- Thumb-worked catch on top of a car charging plug.
- Datum: mating plane on the plug's axis; x toward the cord, y up.
- Pivot: 3 mm steel pin at (87, 31.5).
- In its holster a pawl, 4.4 thick, drops in front of the catch. Its far face is at x = -7.7; it spans y = 26.5 to 30.6 and covers 3 mm of the catch's width from one side.
- Holster window: 10.8 wide, roof at y = 35.5.
- Handle slot: 11 wide. The nose has a rest at y = 31, x = 66 to 74.
- Spring: 5.3 mm inside, stands at x = 126 from y = 16 to 31; 6.9 N when pressed.
- A switch at x = 110 has its plunger's top at y = 25 with the catch shut.
- Swing: 4°, which must lift the catch over a 4.5 mm step.
- Load: 300 N pull on the plug.
- Rain, sun, -30 to 50 °C.
- 4,000 a year.

One rocker does three jobs: hook in front, thumb button behind, and a finger below that works the switch. Glass-filled PA6 gives the long arm its stiffness, and a gate at the button's end lays the fibres along it.

The hook's face is at x = -9.2, so it passes the pawl by 1.5 mm before that drops in. It lies 96 mm from the pivot, and 4° lifts it 6.7 mm, over the 4.5 mm step. The spring's 6.9 N at 39 mm from the pivot asks about 8 N of the thumb.

The arm is 10 × 4 mm. A 300 N pull acts 4.5 mm below its middle and to one side. Tension and both bendings add up to about 73 MPa, which is to be tested hot and wet.

Button, hook and hub are cored from both sides to a 3 mm web, to avoid sinks. A 4 mm peg centres the spring.

CAD program (CadQuery, mm):

```python
"""Plug latch. Rocker with the hook in front and the thumb button behind; a finger under it works the proximity switch."""

from math import dist, radians, tan
import cadquery as cq

SIDES = (1, -1)
DRAFT = 1
RIB_DRAFT = 0.6
LATCH_HALF = 5
HOOK_Z = -9.2
HOOK_Y = 26.5
ARM_Y = 31
ARM_T = 4
LATCH_PIVOT = (87, 31.5)
LATCH_END = 136
BUTTON = [(0, 3), (-8, 5.5), (-20, 5), (-30, 0.5)]  # the thumb button's back, from the latch's end and over its arm
DECK_Y = 16
LATCH_SPRING_X = 126
SWITCH_X = 110
SWITCH_H = 6.5


def lean(length, angle=DRAFT):
    return length * tan(radians(angle))


def shifted(places, dx, dy):
    return [(x + dx, y + dy) for x, y in places]


(px, py), top, finger = LATCH_PIVOT, ARM_Y + ARM_T, DECK_Y + SWITCH_H + 2.5
hook = [(HOOK_Z - 7, top), (HOOK_Z - 9, ARM_Y), (HOOK_Z - 4, HOOK_Y), (HOOK_Z, HOOK_Y), (HOOK_Z, ARM_Y)]
hub = [(px - 12, ARM_Y), (px - 3, py - 3.5), (px + 3, py - 3.5), (px + 10, ARM_Y)]
feeler = [(SWITCH_X - 2, ARM_Y), (SWITCH_X - 1.5, finger), (SWITCH_X + 1.5, finger), (SWITCH_X + 2, ARM_Y)]
back = [*shifted(BUTTON, LATCH_END, top), (px - 5, top + 0.5), (px - 12, top)]
side = cq.Sketch().polygon([*hook, *hub, *feeler, (LATCH_END, ARM_Y), *back, hook[0]])
for corners, r in ((back[1:], 15), ([*hub, back[0]], 3), ([*hook, *feeler, (LATCH_END, ARM_Y)], 0.6)):
    side = (
        side.reset()
        .vertices()
        .filter(lambda v: min(dist(v.toTuple()[:2], corner) for corner in corners) < 0.01)
        .fillet(r)
    )
side.reset()
hollow = [(LATCH_END - 29, ARM_Y + 2), (LATCH_END - 3, ARM_Y + 2), (LATCH_END - 3, top + 1.5), (LATCH_END - 8, top + 3), (LATCH_END - 20, top + 2.5),
          (LATCH_END - 29, ARM_Y + 3)]
core = LATCH_HALF - 1.5

latch = (
    cq.Workplane("XY")
    .placeSketch(side)
    .extrude(LATCH_HALF, taper=RIB_DRAFT)
    # button, hook and hub are cored out from both sides
    .copyWorkplane(cq.Workplane("XY", origin=(0, 0, LATCH_HALF)))
    .polyline(hollow)
    .close()
    .cutBlind(-core, taper=DRAFT)
    .pushPoints([(HOOK_Z - 3.8, ARM_Y)])
    .circle(2.6 / 2 + lean(core))
    .cutBlind(-core, taper=DRAFT)
    .pushPoints([(px + k * 5.5, py + 0.3) for k in SIDES])
    .circle(2 / 2 + lean(core))
    .cutBlind(-core, taper=DRAFT)
    .mirror("XY", union=True)
)
latch = latch.cut(cq.Workplane("XY").center(px, py).circle(3.2 / 2).extrude(LATCH_HALF, both=True))
latch = latch.union(cq.Workplane("XZ", origin=(LATCH_SPRING_X, ARM_Y + 1, 0)).circle(4 / 2).extrude(5))  # spring peg

result = latch
```
